Under the engine of an off-road load carrier the frame is open. This part closes it against stones, stumps and brush, and slides over them.

Measured from the vehicle's centre line and the rear end of the opening:

- Two frame rails, 40 mm wide, run lengthwise with their centres 75 mm to each side. Their undersides have M6 threads at 25, 392 and 760 mm.
- Two outer sills, 40 mm wide, have their centres 185 mm to each side and end at 785 mm. They are level with the rails.
- Neighbouring skids leave 3 mm free beyond each end of the sills.
- The engine's oil drain is on the centre line at about 402 mm, and must be usable with the part in place.
- Load: a quarter of the laden weight, 2.6 kN, on one stone between the rails.
- Must come off with hand tools. 30 a year.

The rails and sills carry the vehicle when it grounds; the skid bridges the gaps between them. The widest gap is 110 mm, between the rails. A stone in its middle gives 2,600 × 110 / 4 = 71.5 Nm. On a 150 mm strip of 4 mm sheet that is 179 MPa, just below the yield of 5052-H32. At 3 mm it would be 318 MPa, and the sheet would dent. A sharper stone, or one at the drain hole, will dent it, and then it is cheap to change.

It is one flat piece, 410 × 785 mm, laser-cut with 10 mm corners. It reaches the sills' outer faces, so brush has no ledge to catch. Six M6 screws hold it to the rails; the sills only back it up. A 40 mm hole serves the oil drain. Aluminium needs no coating, which would soon scrape off here. The router breaks the edges, as the sheet is too large to tumble.

The part in build123d (millimetres):

```python
"""Belly skid. y is measured from the rear axle, so the rear end of the opening is at y = 1080; z = 0 is the top face, which lies against the rails."""

from build123d import *

Z = Vector(0, 0, 1)
SIDES = (1, -1)  # right, left
CUT = Mode.SUBTRACT
REAR, MIDDLE, FRONT = AXLES = (0, 765, 2200)
ENGINE_Y = (MIDDLE + FRONT) / 2
KEEL_X = 75
KEEL_Z0 = 250
KEEL_Y0 = -150
KEEL_Y1 = 2400
SILL_X = 185
SILL_Y0 = 1080
SILL_Y1 = 1865
SKID_T = 4


def hand(point, side):
    """A point or direction of the right side, on the given side."""
    point = Vector(point)
    return Vector(side * point.X, point.Y, point.Z)


def both(points):
    return [hand(p, side) for side in SIDES for p in points]


SKIDS = {"Rear skid": (KEEL_X + 20, KEEL_Y0, SILL_Y0 - 3), "Belly skid": (SILL_X + 20, SILL_Y0, SILL_Y1),
    "Front skid": (KEEL_X + 20, SILL_Y1 + 3, KEEL_Y1)}  # half width, from, to
SKID_FIX = {name: [Vector(KEEL_X, y, KEEL_Z0) for y in (y0 + 25, (y0 + y1) // 2, y1 - 25)] for name, (_, y0, y1) in SKIDS.items()}


def holes(points, way, d, depth, above=0):
    """Holes that start at the points and go against way."""
    add([Solid.make_cylinder(d / 2, depth + above, Plane(Vector(p) + way * above, z_dir=-way)) for p in points], mode=CUT)


def block(low, high, r=0, along=Axis.Z, mode=Mode.ADD):
    """A box between two corners, with its edges along one axis rounded."""
    box = Solid.make_box(*(Vector(high) - Vector(low)), Plane(Vector(low)))
    add(box.fillet(r, box.edges().filter_by(along)) if r else box, mode=mode)


name = "Belly skid"

half, y0, y1 = SKIDS[name]
with BuildPart() as part:
    block((-half, y0, -SKID_T), (half, y1, 0), 10)
    holes([p - Z * KEEL_Z0 for p in both(SKID_FIX[name])], Z, 6.6, SKID_T)
    holes([(0, y, 0) for y in (*AXLES, ENGINE_Y) if y0 < y < y1], Z, 40, SKID_T)  # oil drains

result = part.part
```
